- Closes the back of a robot's lower leg, where two toothed belts run between the side plates. It must keep fingers and a loose cable loop off them.
- Datum: knee axis; y back, z up, mm.
- Side plates: inner faces at x ±11. Their rear edge follows arcs of radius 36 about y 47, z −104 and radius 43 about y 47, z −182. Below z −187 it runs straight, to y 88.1 at z −200.
- Upper cross member: rear face at y 32, flat from z −51 down to −61, with its edges above and below rounded to radius 4.
- Lower beam: top at z −200, solid from y 80.5 to 84.
- Inside, motor screw heads reach y 72.5, reducer screw heads 35 from the lower arc centre, and belt pulleys 19 from their axes, at the two arc centres.
- The belts are tensioned before this part goes in, from behind.
- Load: a hand's push or the cable rubbing. Make 20 a year.

The opening is a narrow curved strip between two plates. Sintered PA12 gives that curve directly, and at 20 a year no tool is worthwhile.

The guard is 21.6 mm wide in a 22 mm gap, so it slides in from behind with 0.2 mm a side. Its outer face follows the side plates' rear edge down to z −187, which leaves no step there for the cable loop to catch on. Below that the plates run straight, so the guard's lower end lies 2.1 mm inside them, and it overhangs the beam by 2 mm. The loop can catch under that ledge: the lower rear edge needs a 2 mm chamfer before the guard is made.

The wall is 5 mm thick. The side plates don't support it, so it spans about 147 mm between its glued ends. A push of 50 N at mid-height would bend a straight bar of this section (21.6 x 5 mm, 1700 MPa) by 9 mm, at 20 MPa, which is under half of what PA12 bears. The guard's curve makes it stiffer, and the fixed screw heads stop it at least 6 mm short of the pulleys. The thickness also gives the glue something to hold: at the top a short leg runs forward and butts against the cross member with its 5 mm edge, and the lower end stands on the beam's 3.5 mm land. Behind the motor the inner face is at y 78, which leaves 5.5 mm to the screw heads; behind the reducer, at radius 38, it leaves 3 mm to the heads there.

Because it is glued, the guard is not meant for routine removal. Belt work is done by taking off a side plate.

CAD program (CadQuery, mm):

```python
"""Shank guard."""

import math
import cadquery as cq

ANKLE_DRIVE = (47, -182)
ANKLE_MOTOR = (47, -104)

SHANK_GAP = 11
SHANK_R = (27, 43, 36)  # of a side, round the knee, the reducer and the motor
BRIDGE_BACK, BRIDGE_TOP, BRIDGE_R, BEAM_TOP = 32, -47, 4, -200
GUARD_T, GUARD_PLAY = 5, 0.2

half, top = SHANK_GAP - GUARD_PLAY, BRIDGE_TOP - BRIDGE_R


def on_circle(centre, r, angle):
    return (centre[0] + r * math.cos(angle), centre[1] + r * math.sin(angle))


def shank_rear(level, inset=0):
    """The shank behind the ankle drive's axis, from the beam up to a level."""
    knee, drive, motor = (r - inset for r in SHANK_R)

    # directions from the circles' centres to where the straight runs touch them
    start = math.asin((BEAM_TOP - ANKLE_DRIVE[1]) / drive)
    lower = math.asin((drive - motor) / math.dist(ANKLE_DRIVE, ANKLE_MOTOR))
    upper = (
        math.atan2(-ANKLE_MOTOR[1], -ANKLE_MOTOR[0])
        + math.asin((motor - knee) / math.hypot(*ANKLE_MOTOR))
        - math.pi / 2
    )
    y, z = on_circle(ANKLE_MOTOR, motor, upper)

    return (
        cq.Workplane("YZ")
        .moveTo(ANKLE_DRIVE[0], BEAM_TOP)
        .lineTo(*on_circle(ANKLE_DRIVE, drive, start))
        .threePointArc(
            on_circle(ANKLE_DRIVE, drive, (start + lower) / 2),
            on_circle(ANKLE_DRIVE, drive, lower),
        )
        .lineTo(*on_circle(ANKLE_MOTOR, motor, lower))
        .threePointArc(on_circle(ANKLE_MOTOR, motor, (lower + upper) / 2), (y, z))
        .lineTo(y - (level - z) * math.tan(upper), level)
        .lineTo(ANKLE_DRIVE[0], level)
        .close()
        .extrude(half, both=True)
    )


def make_shank_guard():
    """It closes the back of the shank from bridge to beam, and keeps fingers and the knee's cable loop off the belts"""
    lip = (
        cq.Workplane("XY")
        .box(2 * half, ANKLE_DRIVE[0] - BRIDGE_BACK, GUARD_T, centered=(True, False, False))
        .translate((0, BRIDGE_BACK, top - GUARD_T))
    )
    return shank_rear(top).cut(shank_rear(top - GUARD_T, GUARD_T)).union(lip)


result = make_shank_guard()
```
